When a freezer's door swings fully open, a stop plate under it takes the blow. Two M6 screws pass that load up into the door, and your part must spread it into the thin front skin and the foam.

Datum: the hinge axis, the inner face of the front skin, and the top of the plastic cap's floor. The screws come up 26 and 86 mm from the hinge axis, 29.2 mm behind the skin. At worst the far one pushes with 0.8 kN and the near one with 0.25 kN, square to the skin and away from it. The cap's rim stands along the skin, reaches 1.7 mm in from it and is 14.5 mm high. A boss surrounds the hinge axis; with its rounded root it reaches a radius of 10.6. The space is 43 mm deep behind the skin, but only 38.7 mm at a screw pad 6 mm wide on the cap's rear wall, 58 mm from the hinge axis. Foam is poured round everything afterwards, so nothing can be reached from inside. Make 3,000 a year.

The load has to get from two points on the floor to a wide area of skin, so I fold an angle 235 mm long from 2 mm sheet. Galvanised steel needs no paint inside the foam.

The foot lies on the cap's floor where the screws come up. Its two 8.7 mm holes take M6 clinch nuts, because no one can hold a nut once the foam is in.

A square corner would run into the cap's rim. The sheet therefore rises at 45° over 18 mm, passes the rim, and then lies flat on the skin up to 70 mm above the floor. There it is glued, with a glue that lasts. The load pulls it from the skin and presses it into the foam. Over about 235 × 50 mm, the 1.05 kN averages 0.09 MPa, shared by glue and foam. But it acts 44 mm below the middle of that area, and this lever adds 1,050 × 44 / (235 × 50² / 6) = 0.47 MPa at the lower edge. The 0.56 MPa there is more than such foam bears, usually 0.1 to 0.2 MPa, so the glue must go on carrying load after the foam has set. Near the far screw the peak will be higher and needs a test.

The end stops 13 mm from the hinge axis, 2.4 mm short of the boss's root. The foot reaches 37.2 mm behind the skin, 1.5 mm short of the screw pad.

CAD program (FreeCAD, mm):

```python
"""Door stiffener, drawn where it sits in the freezer.

The hinge axis is at x = 288, the skin's inner face at y = -57.2 and the top of the
cap's floor at z = 301.5. x runs toward the hinge, y from the skin into the door, z up.
"""

import math

import FreeCAD as App
import Part
from FreeCAD import Vector

THIN = 0.8
PLATE = 2
HINGE_T = 5
WALL = 2.5
CLINCH_M6 = 8.7
NOSE = 58
DOOR_Z = 1000
DOOR_H = 1402
DOOR_LOW = DOOR_Z - DOOR_H / 2

STOP_SCREWS = [Vector(x, -28, DOOR_LOW - HINGE_T) for x in (202, 262)]


def fillet_at(solid, r, corners):
    """Rounds the edges along x that start at these corners."""
    edges = [
        e for e in solid.Edges
        if any(all(abs(v.Y - c.y) < 0.01 and abs(v.Z - c.z) < 0.01 for v in e.Vertexes)
               for c in corners)
    ]
    return solid.makeFillet(r, edges)


y, z, slope = THIN - NOSE, DOOR_LOW + WALL, 18
start, end = 40, 275
shift = PLATE * math.tan(math.radians(22.5))

near = [
    Vector(start, -20, z),
    Vector(start, y + slope, z),
    Vector(start, y, z + slope),
    Vector(start, y, z + 70),
]
far = [
    Vector(start, -20, z + PLATE),
    Vector(start, y + slope + shift, z + PLATE),
    Vector(start, y + PLATE, z + slope + shift),
    Vector(start, y + PLATE, z + 70),
]
section = Part.Face(Part.makePolygon(near + far[::-1] + near[:1]))
stiffener = section.extrude(Vector(end - start, 0, 0))
stiffener = fillet_at(stiffener, 2 * PLATE, near[1:3])
stiffener = fillet_at(stiffener, PLATE, far[1:3])

for p in STOP_SCREWS:
    stiffener = stiffener.cut(Part.makeCylinder(CLINCH_M6 / 2, 12, p))

result = stiffener
Part.show(result)
```
